Design the tube that links a fishing rod's reel seat to the fitting at its lower end, so that the rod lies 25 to 35 degrees flatter than the boat's rod holder. The upper face is the datum: a 30.7 mm spigot enters 47 mm there, with a 41 mm collar against the face. At the lower end a 27.7 mm spigot enters 50 mm, behind a 33 mm shoulder. Each spigot gets a 4 mm cross dowel, 8 mm long, 20 mm in. The holder's bore is 41 mm at the smallest, and at least 200 mm of straight tube must go into it. Bending reaches 140 N·m in use and 420 N·m at line break. It is handled wet, in salt spray. Build rate: 300 a year.

A 40 mm tube is the largest round size that still enters a 41 mm holder with some play. It is 6061-T6 when finished, bent 30 degrees at a radius of 160 mm, four diameters, to keep its section round. The bend stretches the outside by 20/160, or 12.5%, and T6 is sure of only 8 to 10% before it cracks; so the tube is bought and bent as T4, which bears 16%, and aged to T6 before it is turned. A 43 mm straight top and a 225 mm straight leg lie on either side.

Over its last 177 mm the leg tapers to 33 mm, flush with the lower fitting. The taper is turned after bending, so the tube starts with a 6 mm wall and a 28 mm bore. Just above the lower spigot the wall is 3.5 mm and the modulus 2,480 mm³: 420 N·m gives 169 MPa, below the 240 MPa yield.

The top is bored to 31 mm for 48 mm, and both seats leave 0.3 mm for epoxy. Dowel holes of 4.1 mm, drilled square to the bend, fix each spigot's angle. The tube is polished and anodised.

The model, in CadQuery:

```python
"""Handle."""

from math import radians, tan
import cadquery as cq

DOWEL_L = 8
DOWEL_HOLE_D = 4.1
DOWEL_SUNK = 0.2
DOWEL_AT = 20
DOWEL_HOLE_L, DRILL_POINT = DOWEL_SUNK + DOWEL_L, 118
HANDLE_SEAT_D, HANDLE_SEAT_L = 31, 48
HANDLE_D, HANDLE_END_D, HANDLE_TAPER_L, HANDLE_EDGE_R = 40, 33, 177, 2
HANDLE_TOP_L, BEND, BEND_R, HANDLE_LEG_L = 43, 30, 160, 225
HANDLE_BORE = 28  # thick enough to turn, after bending, the taper that a factory swages before it
HANDLE_END = (
    cq.Location((-HANDLE_TOP_L, 0, -BEND_R))
    * cq.Location((0, 0, 0), (0, 1, 0), -BEND)
    * cq.Location((-HANDLE_LEG_L, 0, BEND_R))
)
TOP_DOWEL = cq.Location((-DOWEL_AT, -HANDLE_D / 2, 0))  # each from its end of the handle, square to the bend
END_DOWEL = cq.Location(
    (DOWEL_AT, -(HANDLE_END_D + (HANDLE_D - HANDLE_END_D) * DOWEL_AT / HANDLE_TAPER_L) / 2, 0)
)


def dowel_hole(place):
    """The drill's shape, from the handle's skin inward."""
    r = DOWEL_HOLE_D / 2
    point = DOWEL_HOLE_L + r / tan(radians(DRILL_POINT / 2))
    return (
        cq.Workplane(cq.Plane(place))
        .polyline([(0, -1), (r, -1), (r, DOWEL_HOLE_L), (0, point)])
        .close()
        .revolve(360, (0, 0), (0, 1))
    )


top = cq.Workplane("YZ").circle(HANDLE_D / 2).circle(HANDLE_BORE / 2).extrude(-HANDLE_TOP_L)
bend = (
    cq.Workplane("YZ", origin=(-HANDLE_TOP_L, 0, 0))
    .circle(HANDLE_D / 2)
    .circle(HANDLE_BORE / 2)
    .revolve(BEND, (0, -BEND_R), (-1, -BEND_R))
)
leg = (
    cq.Workplane(cq.Plane(HANDLE_END))
    .polyline([
        (0, HANDLE_BORE / 2),
        (0, HANDLE_END_D / 2),
        (HANDLE_TAPER_L, HANDLE_D / 2),
        (HANDLE_LEG_L, HANDLE_D / 2),
        (HANDLE_LEG_L, HANDLE_BORE / 2),
    ])
    .close()
    .revolve(360, (0, 0), (1, 0))
)
seat = cq.Workplane("YZ").circle(HANDLE_SEAT_D / 2).extrude(-HANDLE_SEAT_L)

handle = (
    top.union(bend)
    .union(leg)
    .cut(seat)
    .faces(">X")
    .edges(cq.selectors.RadiusNthSelector(-1))
    .fillet(HANDLE_EDGE_R)
)
for place in (TOP_DOWEL, HANDLE_END * END_DOWEL):
    handle = handle.cut(dowel_hole(place))

result = handle
```
